An encoder's body rides on a motor shaft by its own bearings, and this part must stop it turning while letting it follow the shaft, which moves 0.3 mm lengthwise as the motor warms and runs out by a few hundredths across. On the encoder's side it meets a 36 mm boss with two M3 threads on a 30 mm circle at 45° and 225°; on the motor's side, facing the boss, a raised ring of 59 mm bore and 73 mm outside with two M3 threads on a 66 mm circle at 0° and 180°. A turning sleeve, 15 mm outside, passes through the middle, the encoder's wider body begins 4 mm behind the boss's face, and 3,000 are needed a year at about 105 °C.

Stiff in one direction and soft in the others suggests slim links cut in a flat sheet, so the part is laser-cut from hard 301 strip, 0.6 mm thick, with no bends.

A centre plate screws to the boss. Two links join it to a broad ring, and two more, at right angles to the first, join the ring to feet on the motor. Each link is 1 mm wide. One pair gives sideways, the other up and down, and all of them give lengthwise. Turning would have to stretch or compress them, so that they resist.

The ring is about 10 mm broad, and still 7 mm beside the links, so in the plane of the sheet the links bend and the ring hardly does. Lengthwise it is as thin as the links and spans about three times as far, so it bends at least as much as they do, which makes the spring softer that way. At 58 mm outside the ring does not touch the motor's raised ring, whose bore is 59 mm. The centre hole is 20 mm and clears the turning sleeve by 2.5 mm.

The stiffness against turning decides how well the encoder follows fast moves, and is still to be tested.

The part in CadQuery (millimetres):

```python
"""Encoder spring. Two crossed pairs of links and a broad ring between them: stiff against turning, soft along and across the shaft."""

import math
import cadquery as cq

CLEAR = {2.5: 2.7, 3: 3.4, 4: 4.5, 5: 5.5, 6: 6.6, 8: 9}
LEAF_T, LEAF_HOLE, LEAF_RING, LEAF_PCD, LEAF_END = 0.6, 20, (58, 37.4), 66, 3
LINK_L, LINK_W, LINK_LUG, LINK_IN, LINK_OUT, LINK_SLOT = 12, 1, 3, 19.6, 27.5, 1
ENCODER_BOSS_D = 36
ENCODER_BOSS_PCD = 30


def polar(radius, degrees):
    return radius * math.cos(math.radians(degrees)), radius * math.sin(math.radians(degrees))


def ring_of(diameter, count, start=0):
    return [polar(diameter / 2, start + 360 * k / count) for k in range(count)]


def annulus(outside, bore):
    return cq.Workplane("XY").circle(outside / 2).circle(bore / 2).extrude(LEAF_T)


def plate(x, y, length, width):
    """A rectangle of the leaf with its low corner at x, y."""
    return cq.Workplane("XY", origin=(x, y, 0)).box(length, width, LEAF_T, centered=False)


def pair(body):
    return body.union(body.rotate((0, 0, 0), (0, 0, 1), 180))


LEAF_HOLES, BOSS_HOLES = ring_of(LEAF_PCD, 2), ring_of(ENCODER_BOSS_PCD, 2, 45)

reach = LINK_L / 2 + LINK_LUG
room = (  # for the links, in the ring
    plate(-LINK_L / 3 - LINK_LUG - LINK_SLOT, LINK_W / 2 + LINK_SLOT, LINK_L + LINK_LUG + LINK_SLOT, LINK_IN)
    .union(plate(LINK_OUT - LINK_W / 2 - LINK_SLOT, -LINK_L / 2, 2 * LINK_LUG, 2 * LINK_L))
    .union(plate(LINK_OUT + LINK_W / 2, -LINK_L, 2 * LINK_LUG, 2 * LINK_L))
)
arm = (
    # from the hub to the ring
    plate(-LINK_L / 3 - LINK_LUG, LINK_IN + LINK_W / 2 - 2 * LINK_LUG, LINK_LUG, 2 * LINK_LUG)
    .union(plate(-LINK_L / 3, LINK_IN - LINK_W / 2, LINK_L, LINK_W))
    # from the ring to the foot
    .union(plate(LINK_OUT - LINK_W / 2, -LINK_L / 2, LINK_W, LINK_L + LINK_LUG))
    .union(plate(LINK_OUT, LINK_L / 2, LINK_LUG, LINK_LUG))
    .union(plate(LEAF_PCD / 2 - LEAF_END - 0.5, -LEAF_END - 1, 2 * LEAF_END + 1, reach + LEAF_END + 1))
)

leaf = (
    annulus(*LEAF_RING)
    .cut(pair(room))
    .union(pair(arm))
    .union(annulus(ENCODER_BOSS_D, LEAF_HOLE))
    .intersect(cq.Workplane("XY").circle(LEAF_PCD / 2 + LEAF_END).extrude(LEAF_T))
    .edges("|Z")
    .filter(lambda e: abs(e.Center().y) > 1)
    .fillet(0.4)
)
holes = cq.Workplane("XY").pushPoints(LEAF_HOLES + BOSS_HOLES).circle(CLEAR[3] / 2).extrude(LEAF_T)

result = leaf.cut(holes)
```
